A drone that lands on its keel leans over until a wing touches. This part keeps the right wing off the ground.

Take as datum a point just inside the wing's lower skin, x toward the wing tip, y forward.
- The ground is 68 mm below the datum when the aircraft stands level.
- A plate, 17 × 18 mm, screwed on from below and centred at x = 18, y = 6, holds the part. Its two M2 screws are 11 mm apart in x. Its upper face lies 1.25 mm below the datum. The wing's nylon is shaped to suit whatever lies under the plate, up to 2.5 mm thick, and backs it in an open groove that runs on inboard from the plate to x = -5.5.
- Load: 10 N upward at the foot, in any landing. It must spring back and pass no hard knock to a 1 mm nylon skin.
- The foot should slide on short grass, not dig in.
- Low drag; damp surroundings.
- 60 a year.

A rigid strut would hand every knock to the thin skin, so I use a spring: one piece of 2.5 mm stainless spring wire, bent without tooling of its own.

The leg runs down and inboard at 45 degrees. An upright leg would be loaded end-on and hardly give; this one bends. It drops 66.6 mm, and with half the wire's thickness its underside just meets the ground. At the tip of the 10 mm foot, 10 N acts 77 mm from the wing: 0.77 N m, about 500 MPa in the wire. Hard-drawn 301 springs back from that.

The foot lies flat and meets the leg in a 6 mm bend, so it slides over grass.

A straight upper end would roll under its plate. So the wire runs 18 mm outboard and then turns 15 mm forward, between the two screws. That hook keeps the leg from swinging fore and aft. Blackening finishes it.

CAD program (CadQuery, mm):

```python
"""Right wing skid."""

import math
import cadquery as cq

ROOT_X = 62
TIP_X = 1000
ROOT_LE, ROOT_TE, ROOT_Z = 2, -183, 69
TIP_LE, TIP_TE, TIP_Z = -7, -83, 65
INCIDENCE, CAMBER, THICKNESS, EDGE = 3.3, 0.02, 0.13, 0.9
SKID_X, SKID_Y, SKID_WIRE, SKID_LEAN = 672, -72, 2.5, 45
SKID_LEG, SKID_HOOK, SKID_FOOT, SKID_BEND = 18, 15, 10, 6  # the hooked leg lies in a groove under a screwed clamp


def foil_height(chord, thick, camber, s, side):
    """A NACA four-digit section with a blunt trailing edge, at the share s of its chord."""
    half = 5 * (0.2969 * math.sqrt(s) - 0.126 * s - 0.3516 * s ** 2 + 0.2843 * s ** 3 - 0.1036 * s ** 4)
    return 4 * camber * chord * s * (1 - s) + side * (thick * half + EDGE / 2 * s)


def planform(x):
    """Leading edge, trailing edge and the trailing edge's height."""
    t = (max(x, ROOT_X) - ROOT_X) / (TIP_X - ROOT_X)
    return ROOT_LE + t * (TIP_LE - ROOT_LE), ROOT_TE + t * (TIP_TE - ROOT_TE), ROOT_Z + t * (TIP_Z - ROOT_Z)


def on_wing(x, y, side=0):
    """A point on the upper skin (1), the lower skin (-1) or midway between them."""
    front, back, z = planform(x)
    chord = front - back
    return cq.Vector(x, y, z + (y - back) * math.tan(math.radians(INCIDENCE)) + foil_height(chord, THICKNESS * chord, CAMBER, (front - y) / chord, side))


def rounded_path(points, radius):
    """A wire through the points, with its corners rounded."""
    points = [cq.Vector(*p) for p in points]
    edges, start = [], points[0]
    for before, corner, after in zip(points, points[1:], points[2:]):
        u, v = (before - corner).normalized(), (after - corner).normalized()
        half = u.getAngle(v) / 2
        setback = radius / math.tan(half)
        first, last = corner + u * setback, corner + v * setback
        middle = corner + (u + v).normalized() * (radius / math.sin(half) - radius)
        edges += [cq.Edge.makeLine(start, first), cq.Edge.makeThreePointArc(first, middle, last)]
        start = last
    edges.append(cq.Edge.makeLine(start, points[-1]))
    return cq.Wire.assembleEdges(edges)


SKID_AT = on_wing(SKID_X, SKID_Y, -1) + cq.Vector(0, 0, SKID_WIRE)
SKID_DROP = SKID_AT.z - SKID_WIRE / 2
SKID_REACH = SKID_DROP * math.tan(math.radians(SKID_LEAN))
points = [(SKID_LEG, SKID_HOOK, 0), (SKID_LEG, 0, 0), (0, 0, 0), (-SKID_REACH, 0, -SKID_DROP), (-SKID_REACH - SKID_FOOT, 0, -SKID_DROP)]
d = SKID_WIRE
radius = SKID_BEND

path = rounded_path(points, radius)
result = cq.Workplane("XZ", origin=points[0]).circle(d / 2).sweep(path)
```
